At the mouth of a turbomolecular pump, 8 mm above blades that run at 340 m/s, something must stop loose objects 5 mm or more across while leaving at least 60% of the 138 mm opening free for gas. It lies on a ledge that runs from 138 mm out to a 142 mm bore, and a sprung ring of 2 mm wire, in a groove cut to suit, holds its edge down even when the pump hangs upside down. Users lift it out by hand and wash it, it sees high vacuum and a 120 °C bake, and 600 are made a year.

Free area and handling pull against each other: thin webs let gas through but bend when the screen is lifted out. Hard 301 sheet, 0.4 mm thick, springs back where soft stainless would stay bent, and it needs no coating in vacuum.

Hexagons waste the least metal. At 3.5 mm across flats on a 4 mm pitch they leave even webs of 0.5 mm, just over the sheet's thickness, which punching needs. An opening measures 4.0 mm across corners, so a 5 mm object stays out. About 970 openings of 10.6 mm² free 69% of the 138 mm mouth.

The disc is 141.5 mm across, 0.25 mm clear of the bore all round. Even pushed to one side it still covers 1.5 mm of the ledge. The edge is left solid for at least 3 mm, so the wire ring presses on plain sheet.

CAD program (build123d, mm):

```python
"""Screen."""

from math import hypot, sqrt
from build123d import *

SCREEN_D = 141.5
SCREEN_T = 0.4
MESH_AF, MESH_PITCH, MESH_D = 3.5, 4, 131


def mesh_rows():
    """The middles of the screen's hexagons, row by row."""
    span = range(-int(MESH_D / MESH_PITCH), int(MESH_D / MESH_PITCH))
    grid = [[(MESH_PITCH * (i + j % 2 / 2), MESH_PITCH * j * sqrt(3) / 2) for i in span] for j in span]
    return [inside for row in grid if (inside := [p for p in row if hypot(*p) < MESH_D / 2])]


with BuildPart() as part:
    with BuildSketch():
        Circle(SCREEN_D / 2)
        with Locations(*[p for row in mesh_rows() for p in row]):
            RegularPolygon(MESH_AF / 2, 6, major_radius=False, rotation=30, mode=Mode.SUBTRACT)
    extrude(amount=SCREEN_T, clean=False)

result = part.part
```
